Two parallel levers under each pole of a circuit breaker rock together on one pivot pin and lift the contact. This part joins them and turns on the pin. Positions are from the mid-plane between the levers.
- Levers: 6 mm steel plate with 22 mm bores, inner faces at 14 mm on either side. A pin at each end, one for the spring and one for the drive, passes through both. They must stay parallel and move as one.
- Pivot pin: 15.95 mm in diameter, fixed in a bracket whose inner faces stand at 20.5 mm on either side.
- Load: the contact spring pushes down with 2,400 N, 70 mm behind the pivot. The drive pushes down 102 mm in front of it.
- Motion: rocks through 12 degrees in all, 10,000 operations, greased at service.
- 4,500 a year, indoors.

Both lever forces point down, so the pivot carries their sum: 2,400 + 2,400 x 70 / 102 = 4,050 N. The hub is therefore a plain bearing as well as a spacer, and is turned from CuSn12 bronze, which runs on a steel pin without a separate bush.

- It is 40 mm long, which uses the bracket's width but for 0.5 mm at each side. Over the 16 mm bore that gives 4,050 / (16 x 40) = 6.3 MPa.
- Each end has a seat 6 mm long, as wide as its lever is thick. At 22.04 mm it is a press fit in the 22 mm bore, which holds the levers in line until their end pins are in. With a friction of 0.1 it grips each lever with 20 N m at most, against the 2,400 x 0.07 / 2 = 84 N m that each carries, so it is the end pins that keep the two from turning against each other.
- Between the seats a 26 mm collar, 28 mm long, gives each lever a 2 mm shoulder to be pressed against. That sets the distance between the levers and keeps them square to the pin.
- The bore is reamed to 16 mm after the levers are pressed on, for 0.05 mm of play on the pin. Reamed before, it would close by about 0.03 mm under the seats and leave only 0.02 mm.
- A 4 mm hole through the collar at mid-length takes the pointed nozzle of a grease gun. Without it the bore could be greased only with the pin taken out, as the bracket leaves just 0.5 mm open at each end. The hole is on the underside, since the load bears on the top of the bore, and is reached through the open bottom of the bracket with the breaker's floor plate off. The levers are therefore pressed on with their length square to the hole, and fitted with it facing down.

CAD program (FreeCAD, mm):

```python
"""Lever hub."""

import FreeCAD as App
import Part
from FreeCAD import Vector

LEVER_IN = 14
LEVER_T = 6
LEVER_OUT = LEVER_IN + LEVER_T
PIVOT_D = 16
LEVER_BORE = 22


def boss(d, z0, z1):
    return Part.makeCylinder(d / 2, z1 - z0, Vector(0, 0, z0))


def shaft(d, z0, z1, edge=0.5):
    body = boss(d, z0, z1)
    rims = [e for e in body.Edges if isinstance(e.Curve, Part.Circle)]
    return body.makeChamfer(edge, rims)


collar, press, grease_hole = 26, 0.04, 4
part = shaft(LEVER_BORE + press, -LEVER_OUT, LEVER_OUT)
part = part.fuse(boss(collar, -LEVER_IN, LEVER_IN))
part = part.cut(boss(PIVOT_D, -LEVER_OUT - 1, LEVER_OUT + 1))
# The grease hole goes through the underside only; y is up
part = part.cut(Part.makeCylinder(grease_hole / 2, collar, Vector(0, 0, 0), Vector(0, -1, 0)))

result = part.removeSplitter()
Part.show(result)
```
